Two arms of a quadcopter meet at the body's centre line, and this part holds their roots down on the floor plate. Each frame has one in front and one behind, 20,000 a year.

From the middle of the body, x forward, the arms' M3 screws come up at (26.3, ±18.5) and (35.6, ±9.9). The inner two carry on into 6 mm posts that stand on this part. The outer two end here, in bought press nuts with a 2 mm shank, 4.1 mm at the root of its knurl and 4.6 mm over the teeth, and a 6.3 mm flange on top.

The arms run out at 60° to the centre line to motors at (90.5, ±116.5). Full throttle lifts each arm by 20 N, which pushes up on the outer edge of this part with about 130 N. Circuit boards fill the space behind x = 20.

One plate across both roots ties the pair together and spreads the screw load. I rout it from 2.5 mm carbon-epoxy sheet.

Its outer edges run almost square across the arms, 109 mm from the motors. That puts the support well outside the screws and shortens the free arm. The rear edge stops at x = 22.2, clear of the boards.

The two inner holes are reamed to 3.05 mm, so the screws act as dowels as well as clamping. The outer holes are 4.2 mm: they pass the root of the nut's knurl, and the teeth cut their own grooves in the laminate, so the nut cannot turn while its screw is driven from below. A 0.3 mm lead-in starts the nut straight. The nuts go in from the top, so each screw pulls its flange down onto the plate.

CAD program (FreeCAD, mm):

```python
"""Arm clamp."""

import math
import FreeCAD as App
import Part
from FreeCAD import Vector

PLATE_T = 2.5
M3_CLOSE = 3.05  # reamed closer than ISO 273, since the arm screws also dowel the arms to bottom plate and clamps
NUT_HOLE = 4.2  # for the knurled shank of an M3 press nut
LEAD_IN = 0.3
NUT_AT = (26.3, 18.5)  # outer screw of an arm
POST_AT = (35.6, 9.9)  # inner screw of an arm, under a short standoff
CLAMP_INNER = [(30, 0, 12), (29.2, 7, 8), (22.2, 15.8, 4), (22.2, 20.6, 3), (26.4, 23, 3), (29.8, 22.8, 2)]
CLAMP_END = [(31.6, 24.8, 0.8), (39.2, 19.2, 0.8)]
CLAMP_OUTER = [(37.9, 15.6, 2), (39.8, 12, 4), (39.8, 7.6, 4), (38, 4.4, 3), (38, 0, 0)]


def whole(half):
    """Both sides of an outline that is symmetric about the X axis."""
    return half + [(x, -y, r) for x, y, r in half[::-1] if y]


def outline(corners):
    """A polygon with rounded corners, as lines and tangent arcs."""
    points = [Vector(x, y, 0) for x, y, _ in corners]
    arcs = []
    for before, at, after, (*_, radius) in zip(points[-1:] + points, points, points[1:] + points[:1], corners):
        back, on = (before - at).normalize(), (after - at).normalize()
        half_angle = back.getAngle(on) / 2
        run = radius / math.tan(half_angle)
        middle = at + (back + on).normalize() * (radius / math.sin(half_angle) - radius)
        arcs.append((at + back * run, middle, at + on * run))
    edges = []
    for arc, following in zip(arcs, arcs[1:] + arcs[:1]):
        edges.append(Part.Arc(*arc).toShape())
        edges.append(Part.LineSegment(arc[2], following[0]).toShape())
    return Part.Face(Part.Wire(edges))


def pair(at):
    return [(at[0], at[1]), (at[0], -at[1])]


clamp = outline(whole(CLAMP_INNER + CLAMP_END + CLAMP_OUTER[:-1])).extrude(Vector(0, 0, PLATE_T))
for x, y in pair(POST_AT):
    clamp = clamp.cut(Part.makeCylinder(M3_CLOSE / 2, PLATE_T + 2, Vector(x, y, -1)))
for x, y in pair(NUT_AT):
    clamp = clamp.cut(Part.makeCylinder(NUT_HOLE / 2, PLATE_T + 2, Vector(x, y, -1)))
    clamp = clamp.cut(Part.makeCone(NUT_HOLE / 2, NUT_HOLE / 2 + LEAD_IN, LEAD_IN, Vector(x, y, PLATE_T - LEAD_IN)))

result = clamp
Part.show(result)
```
